- Lift-out cover over the battery and switchgear bay of a driverless vehicle.
- Datum: the vehicle's centre, at the cover's underside.
- Room: 664 mm between two housings in x; the body is 1,680 mm long in y. Above the cover, button-head screws stand 2.75 mm out of each housing's wall into this room.
- It rests on two upright plate edges, 484 mm apart in x, on cross bars at y = ±705 with M4 threads at x = ±170, and on panel ledges at both ends.
- A snap-in antenna needs a 34 mm hole at x = -100, y = -660.
- Nothing may stand proud that a sleeve or a sling could catch.
- Load: a knee or a toolbox, 300 N anywhere. It isn't a walkway.
- Technicians take it off for every battery change.
- 60 a year, used indoors.

The span between the plate edges, 484 mm, sets the thickness. If a 500 mm wide strip shares the 300 N, 3.04 mm steel sags about 3 mm. Sheet of 1.9 mm would sag four times as much, and would be too thin to sink an M4 head flush.

So the cover is one flat DC01 sheet, 656 x 1,676 x 3.04 mm, laser-cut and without bends. It leaves 4 mm to each housing and 1.25 mm to the screw heads on it, just enough to lift it straight out. At 26 kg it is a job for two people or the hoist, and the gaps round it are too narrow for fingers. So it has four M8 clinch nuts at x = ±170, y = ±400, for eye bolts that are screwed in only to lift it. The nuts are pressed into 10.5 mm holes from below: the lift pulls them against the sheet, and nothing stands proud on top. Sunk set screws close the threads in between; they are nylon, so that one that drops through can't short the switchgear.

Four countersunk M4 screws hold it. They only keep it in place, since its weight lies on the supports, and four are quick to undo. The antenna has its 34 mm hole. Corners are rounded to 3 mm, and the sheet is powder coated, with the nuts' threads masked.

The part in build123d (millimetres):

```python
"""Deck. It lifts out between the housings, for battery and switchgear."""

import itertools
from build123d import *

SHEET_3 = 3.04
BEND = 2
CLEAR = {3: 3.4, 4: 4.5, 5: 5.5, 6: 6.6, 8: 9, 10: 11, 12: 13.5, 16: 17.5}
SUNK_HEAD = 2.24  # ISO 10642: head over thread
BODY_Y = 840
DECK_X = 328
DECK_SCREWS = (170, 705)
ANTENNA_AT = (-100, -660)
ANTENNA_D = 34
LIFT_NUTS, LIFT_NUT_HOLE = (170, 400), 10.5  # M8 clinch nuts, pressed in from below, take eye bolts
Z = Vector(0, 0, 1)
HANGS = (Align.CENTER, Align.CENTER, Align.MAX)


def both(half, middle=0):
    return (middle - half, middle + half)


def grid(xs, ys, zs=0):
    """Every point that the given coordinates make; each is a number or several."""
    return list(itertools.product(*(v if isinstance(v, (tuple, list)) else (v,) for v in (xs, ys, zs))))


def level(points, z):
    return [(p[0], p[1], z) for p in points]


def spots(points, way):
    return [Plane(origin=p, z_dir=way).location for p in points]


def drill(points, way, d, depth):
    """Holes whose mouths lie at the points and face that way."""
    with Locations(*spots(points, way)):
        Cylinder(d / 2, depth, align=HANGS, mode=Mode.SUBTRACT)


def countersink(points, way, d, head, depth):
    drill(points, way, d, depth)
    with Locations(*spots(points, way)):
        Cone(d / 2, head / 2, (head - d) / 2, align=HANGS, mode=Mode.SUBTRACT)


def deck_screws(z):
    return grid(both(DECK_SCREWS[0]), both(DECK_SCREWS[1]), z)


with BuildPart() as deck:
    with BuildSketch():
        RectangleRounded(2 * DECK_X, 2 * (BODY_Y - BEND), 3)
    extrude(amount=SHEET_3)
    drill(level([ANTENNA_AT], SHEET_3), Z, ANTENNA_D, SHEET_3)
    countersink(deck_screws(SHEET_3), Z, CLEAR[4], 4 * SUNK_HEAD, SHEET_3)
    drill(grid(both(LIFT_NUTS[0]), both(LIFT_NUTS[1]), SHEET_3), Z, LIFT_NUT_HOLE, SHEET_3)

result = deck.part
```
